The front cap closes a small stepper motor, carries its front bearing and locates the motor on its bracket. Depths run rearward from the mounting face, on the motor's axis.

- Bracket: 22 mm bore in a 4 mm plate; four M2.5 screws on a 23 mm square enter the cap by 4 mm.
- Stator: 28 mm square, starting at 7.5 mm, with a 16 H6 bore. The rotor's air gap is 0.05 mm, so bearing and stator must be concentric within about 0.01 mm.
- Coil ends, with their former: they reach 3.9 mm forward of the stator, between 17 mm across inside and an octagon 24.2 mm across flats.
- Bearing: 13 mm outside, from 2.5 to 7.5 mm.
- A ring with an M14 × 0.5 thread, from 1.7 mm ahead of the face to 1.0 behind it, presses on the bearing. It bears up to 76 N.
- Four M2.5 tie screws come from the rear on the same 23 mm square, to a depth of 4.8 mm.

600 are needed each year.

Concentricity decides how this is made. I mill the outside and the coil pocket from 6061-T6. Then the lathe cuts the 15.99 mm spigot, the seating face and the 13 mm bearing seat in one chucking, so no re-clamping error lies between stator and bearing. Pilot and ring thread are turned from the other side. The cap is painted black, with fits and threads masked.

The pocket is an octagon, 24.6 mm across flats and 4.2 deep. It clears the coils and leaves solid corners for the screws. A 16.4 mm boss in its middle keeps 1.7 mm of wall round the bearing.

The M14 × 0.5 thread is 3.9 mm long, 0.9 mm beyond the ring's, and ends in a 14.2 mm relief so the tool can run out.

Four M2.5 holes are tapped right through. Motor screws use them from the front and tie screws from the rear, with 0.8 mm between their tips.

The part in FreeCAD (millimetres):

```python
"""Front cap."""

import math

import FreeCAD as App
import Part
from FreeCAD import Vector

LEAD_IN = 0.3
FIT = 0.02  # play of the pilot in the bracket's bore
M2, M2_5, M3 = 2, 2.5, 3
PITCH = {M2: 0.4, M2_5: 0.45, M3: 0.5}
MOUTH = 0.15  # countersink at a tapped hole
MOTOR_W, MOTOR_HOLES = 28, 23
PILOT_D, PILOT_H = 22, 2
FRONT_L = 7.5
FRONT_CORNER = 1.5
RING_D = 14
RING_MOUTH = 14.7
CAP_THREAD_L, CAP_RELIEF_D, CAP_RELIEF_L = 3.9, 14.2, 1.1  # the thread goes 0.9 past the ring's, and runs out in a relief
BEARING_D = 13
POCKET_AF = 24.6
POCKET_R = 2
FRONT_POCKET = 4.2
STATOR_BORE = 16
POLES = 8
SPIGOT_D = STATOR_BORE - 0.01
SPIGOT_H = 1
BOSS_D = 16.4
MOTOR_HOLE_XY = [(sx * MOTOR_HOLES / 2, sy * MOTOR_HOLES / 2) for sx, sy in ((1, 1), (-1, 1), (-1, -1), (1, -1))]


def turned(points):
    """A body of revolution about z, from its (radius, z) corners."""
    corners = [Vector(r, 0, z) for r, z in points]
    profile = Part.Face(Part.makePolygon(corners + corners[:1]))
    return profile.revolve(Vector(0, 0, 0), Vector(0, 0, 1), 360)


def tapped(size, depth, through=False):
    """The room of a tapped hole that runs down from z = 0: countersink, thread and, if blind, the drill's run-out and point."""
    r, core, floor = size / 2, (size - PITCH[size]) / 2, depth + 1.5 * PITCH[size]
    end = [(0, -depth)] if through else [(core, -depth), (core, -floor), (0, -floor - 0.6 * core)]
    return turned([(0, 0), (r + MOUTH, 0), (r, -MOUTH), (r, -depth), *end])


def upright_edges(shape):
    return [e for e in shape.Edges if abs(e.tangentAt(e.FirstParameter).z) > 0.99]


def octagon(across, height, corner=0.0):
    radius = across / 2 / math.cos(math.pi / POLES)
    angles = [(2 * i + 1) * math.pi / POLES for i in range(POLES)]
    corners = [Vector(radius * math.cos(a), radius * math.sin(a), 0) for a in angles]
    prism = Part.Face(Part.makePolygon(corners + corners[:1])).extrude(Vector(0, 0, height))
    if corner:
        prism = prism.makeFillet(corner, upright_edges(prism))
    return prism


pilot, spigot, boss, seat, nose = (PILOT_D - FIT) / 2, SPIGOT_D / 2, BOSS_D / 2, BEARING_D / 2, FRONT_L + SPIGOT_H
ring, relief, thread_end = RING_D / 2, CAP_RELIEF_D / 2, CAP_THREAD_L - PILOT_H

cap = Part.makeBox(MOTOR_W, MOTOR_W, FRONT_L, Vector(-MOTOR_W / 2, -MOTOR_W / 2, 0))
cap = cap.makeChamfer(FRONT_CORNER, upright_edges(cap))

# room for the coils' ends
cap = cap.cut(octagon(POCKET_AF, FRONT_POCKET, POCKET_R).translated(Vector(0, 0, FRONT_L - FRONT_POCKET)))

cap = cap.fuse(turned([(0, -PILOT_H), (pilot - LEAD_IN, -PILOT_H), (pilot, LEAD_IN - PILOT_H), (pilot, 0), (boss, 0), (boss, FRONT_L), (spigot, FRONT_L),
                       (spigot, nose - LEAD_IN), (spigot - LEAD_IN, nose), (0, nose)])).removeSplitter()
cap = cap.cut(turned([(0, -PILOT_H), (RING_MOUTH / 2, -PILOT_H), (ring, RING_MOUTH / 2 - ring - PILOT_H), (ring, thread_end), (relief, thread_end),
                      (relief, thread_end + CAP_RELIEF_L), (seat, thread_end + CAP_RELIEF_L), (seat, nose - LEAD_IN), (seat + LEAD_IN, nose), (0, nose)]))

hole = tapped(M2_5, FRONT_L, through=True)
for x, y in MOTOR_HOLE_XY:
    cap = cap.cut(hole.translated(Vector(x, y, FRONT_L)))

result = cap.removeSplitter()
Part.show(result)
```
